A safety laser scanner of 250 g looks out through a slot in a robot's nose, and this part lifts it to the height of the slot. The scanner's base is 60 x 60 mm with two M4 threads, 11 mm deep and 40 mm apart on its centre line. It must stand 20 mm above a flat 6 mm steel plate that has two 4.5 mm holes at the same spacing. The plate moves with the bumper and takes its knocks. The scan must stay level, since a tilt of 0.1 degree moves the beam 5 mm at 3 m. Use is indoors, 200 a year.

A tilted or shaking scanner sees the wrong height, so the riser should be stiff and have two parallel faces. A solid block does that better than a folded sheet bridge, whose bend angles add up in the tilt.

Flat bar of 6061-T6 is already 20 mm thick with parallel faces, so it is only sawn and drilled. At 60 x 50 x 20 mm the block weighs about 160 g; steel would bring nearly half a kilogram to the moving nose.

The 60 mm side runs along the line of the two screws and matches the scanner's width. Two 4.5 mm holes go straight through, 40 mm apart. M4 x 35 screws from below pass plate and block and leave 9 mm in the scanner's threads, so the same two screws hold both parts.

The part in FreeCAD (millimetres):

```python
"""Scanner bracket."""

import FreeCAD as App
import Part
from FreeCAD import Vector

Z_SCANNER = 109
Z_BASE = 30
BASE_T = 12
Z_FLOOR = Z_BASE + BASE_T
RUNNER = (70, 84, 36)
SHIM_T = 5                              # nominal shim under the bumper; keep 5 here, since another shim lifts plate and scanner together and the block stays 20 high
BRACKET_T = 6
Z_TRACK = Z_FLOOR + SHIM_T
Z_BRACKET = Z_TRACK + RUNNER[2]
SCANNER_HOLES, SCANNER_BLOCK = 40, (60, 50, Z_SCANNER - Z_BRACKET - BRACKET_T)
CLEAR = {3: 3.4, 4: 4.5, 5: 5.5, 6: 6.6, 8: 9, 10: 11}
UP = Vector(0, 0, 1)


def holes(shape, points, along, d, depth):
    return shape.cut([Part.makeCylinder(d / 2, depth, p, along) for p in points])


def pair(x, y, z=0):
    return [Vector(x, y, z), Vector(-x, y, z)]


riser = Part.makeBox(*SCANNER_BLOCK, Vector(-SCANNER_BLOCK[0] / 2, -SCANNER_BLOCK[1] / 2, 0))
riser = holes(riser, pair(SCANNER_HOLES / 2, 0), UP, CLEAR[4], SCANNER_BLOCK[2])

result = riser
Part.show(result)
```
